When a patrol robot touches somebody, this part of its bumper must pass that touch to two rubber switching strips. Heights count from the ground.

- Strips: 24 mm high and 390 mm long, centred at 140 and 176 mm height. Their outer faces lie on a cylinder of 1,083 mm radius with an upright axis. The rear ones are 8 mm thick; the front ones are hollow, 40 mm thick, and give way by 30 mm after they have switched.
- A touch anywhere on the part must reach them. It covers at least 20 mm beyond the strips' ends, and has room for 40.
- Below 105 mm a scanner looks out, and its view stays free. The bumper ends at 215 mm.
- Load: 500 N by hand or shin, also at the part's end, without a lasting bend.
- People touch it, so no edge may cut.
- Outdoors; front and rear alike; 240 a year.

The plate has to be stiff beyond its strips, yet follow their curve. A single sheet of 5052-H32, laser-cut and rolled to a 1,083 mm inner radius, does both and needs no frame. It is 4 mm thick, as the front strips are soft.

At 440 mm wide it stands 25 mm beyond the strips at each end. A 500 N push there bends it with 12,500 N mm at the strips' ends. About 88 mm of height carries that, so the stress there is 12,500 × 6 / (88 × 4²) = 53 MPa, under a third of the alloy's yield of some 195 MPa. A 2 mm sheet would see 213 MPa and stay bent.

On the soft front strips the bending still grows inward, until the rubber has taken up the push. If the rubber presses back in proportion to its squeeze and the sheet stays nearly straight, the bending peaks at 38,500 N mm, some 115 mm inside the strips' ends. That makes 38,500 × 6 / (95 × 4²) = 152 MPa, which is 43 MPa under the yield. A 3 mm sheet would see 270 MPa there, 75 MPa over the yield, and might stay bent.

It spans 110 to 205 mm height, so its lower edge clears the scanner's view by 5 mm and it overlaps each strip by 17 or 18 mm. The lower corners are cut off at a slant, all corners are rounded by 4 mm, and the outer face has a 0.5 mm chamfer all round for the hands that meet it. The back has the same chamfer, as the pad stands 40 mm off the front bumper, and fingers that reach behind it would meet a sharp laser-cut edge.

The model, in build123d:

```python
"""Bumper pad. The grey plate: it floats on two switching strips, and a touch anywhere on it stops the robot."""

import math
from build123d import *

BOND = 0.1  # glue line
BUMPER_PLAN = [(383, 170), (374, 338), (339, 412), (297, 443), (265, 460), (257, 473), (244, 475), (235, 470)]
BUMPER_NOSE = 496
PAD_W, PAD_Z, PAD_CORNER, PAD_T = 440, (110, 205), (34, 27), 4
EDGE_T = 8
EDGE_BREAK = 0.5  # chamfer of a cut edge that a hand meets
FAR = 1000  # beyond any piece


def outline(points, radius=0):
    """A polygon, its corners rounded."""
    with BuildSketch() as sketch:
        with BuildLine():
            Polyline(*points, close=True)
        make_face()
        if radius:
            fillet(sketch.vertices(), radius)
    return sketch.sketch if sketch.face().normal_at().Z > 0 else Sketch([-sketch.face()])


def prism(sketch, plane, start, end):
    """The sketch on that plane, drawn out between two heights above it."""
    return extrude(plane.offset(start) * sketch, end - start, dir=plane.z_dir, mode=Mode.PRIVATE)


PAD_R = (BUMPER_PLAN[-1][0] ** 2 + (BUMPER_NOSE - BUMPER_PLAN[-1][1]) ** 2) / (2 * (BUMPER_NOSE - BUMPER_PLAN[-1][1]))  # of a bumper's middle face


def curved_strip(inner_r, t, width, z):
    """A piece of a cylinder about the z axis, lying at +y."""
    arc = math.degrees(width / inner_r)
    face = Plane.XZ * outline([(inner_r, z[0]), (inner_r + t, z[0]), (inner_r + t, z[1]), (inner_r, z[1])])
    return revolve(face.rotate(Axis.Z, 90 - arc / 2), Axis.Z, arc, mode=Mode.PRIVATE)


PAD_INNER_R, PAD_CORNER_R = PAD_R + EDGE_T + 2 * BOND, 4
PAD_SIDE = [(PAD_W / 2 - PAD_CORNER[0], PAD_Z[0]), (PAD_W / 2, PAD_Z[0] + PAD_CORNER[1]), (PAD_W / 2, PAD_Z[1])]
PAD_OUTLINE = PAD_SIDE + [(-x, z) for x, z in PAD_SIDE[::-1]]

with BuildPart() as pad:
    blank = curved_strip(PAD_INNER_R + PAD_T / 2, PAD_T, PAD_W + 20, (PAD_Z[0] - 5, PAD_Z[1] + 5)) & prism(outline(PAD_OUTLINE, PAD_CORNER_R), Plane.XZ, -2 * FAR, 0)
    middle = blank.faces().sort_by(SortBy.AREA)[-2:].sort_by(Axis.Y)[0]
    for way, free in ((-1, -1), (1, 0)):  # the outer half, then the back one, as fingers reach both faces
        with BuildPart() as half:
            thicken(middle, way * PAD_T / 2)
            chamfer(half.faces().sort_by(SortBy.AREA)[-2:].sort_by(Axis.Y)[free].edges(), EDGE_BREAK)

result = pad.part
```
